Close the ends of the folded hood over a robot's roller brush, so that spray stays in. Two per robot, 600 a year.

Origin on the brush's axis, x rearward, z up. The hood is 1.5 mm aluminium sheet, and its outer face runs through (-91, 27), (-91, 68), (15, 85), (50, 71) and (83, 23.5), with 3 mm outside radii at the three bends between. The crossbeam's front face is at x 84.

In your part's plane a disc 36 in diameter turns with the brush's shaft. The hood is lowered onto the finished head from above, with shaft and disc already in place. An end plate stands 3 mm further out. The squeegee's clamping bar also runs through your part's plane and is already in place: it reaches from x 72.4 to 80.4, and its top is at z -0.5.

Some customers will want a splash flap below; allow for three M4 screws. There is no load beyond handling and thrown water.

The part is a flat lid for a known outline. I laser-cut it from the hood's own 1.5 mm 5052 sheet, so both edges melt alike when welded, and it is powder coated with the hood afterwards.

The upper edge follows the hood's outer face, with the same 3 mm radii, and covers the sheet's end for an outside weld. The rear edge stops at x 83, 1 mm short of the crossbeam.

The lower edge runs through (83, 1), (21, -3) and (-25, 13). It passes above the brush's axis there, so a cut of radius 21 about the axis becomes a notch open at the bottom. The hood can drop over the shaft, and the turning disc keeps 3 mm of air.

Three 4.5 holes near the lower edge take the flap. Their button heads are 2.2 high, which leaves 0.8 mm to the end plate; a thicker flap has to go on the inside, under the nuts. Either way the flap needs two slots, open at the bottom so that the hood still drops on: one that carries the notch on down past the turning disc, and one for the squeegee's bar, which passes 0.8 mm below the cap's edge.

The model, in build123d:

```python
"""Hood cap. Its x and y are the brief's x and z, but the brush's axis lies at (-267, 65). Its three screws take a splash flap."""

from build123d import *

CLEAR = {3: 3.4, 4: 4.5, 5: 5.5, 6: 6.6, 8: 9.0}
THIN = 1.5  # sheet of the hood, and its bend radius
BEAM_X = -173
BEAM_Z = 67
CELL = 20
BEAM_REAR = BEAM_X + CELL / 2
BEAM_TOP = BEAM_Z + CELL
BRUSH_AT = (-267, 65)
HOOD = [(-358, 92), (-358, 133), (-252, 150), (-217, 136), (-184, BEAM_TOP + THIN), (BEAM_REAR, BEAM_TOP + THIN)]
CAP_HEM, CAP_NOTCH = [(-184, 66), (-246, 62), (-292, 78)], 21
FLAP_SCREWS = [(-305, 88), (-230, 70), (-192, 74)]


def outline(*corners):
    """A face through corners (x, y), or (x, y, radius) where they are rounded."""
    face = Face(Wire.make_polygon([c[:2] for c in corners]))
    for c in corners:
        if len(c) > 2:
            face = face.fillet_2d(c[2], [face.vertices().sort_by_distance((*c[:2], 0))[0]])
    return face if face.normal_at().Z > 0 else -face


with BuildPart() as p:
    extrude(outline(HOOD[0], *[(*c, 2 * THIN) for c in HOOD[1:4]], HOOD[4], *CAP_HEM), THIN)
    with Locations(BRUSH_AT):
        Hole(CAP_NOTCH)
    with Locations(*FLAP_SCREWS):
        Hole(CLEAR[4] / 2)

result = p.part
```
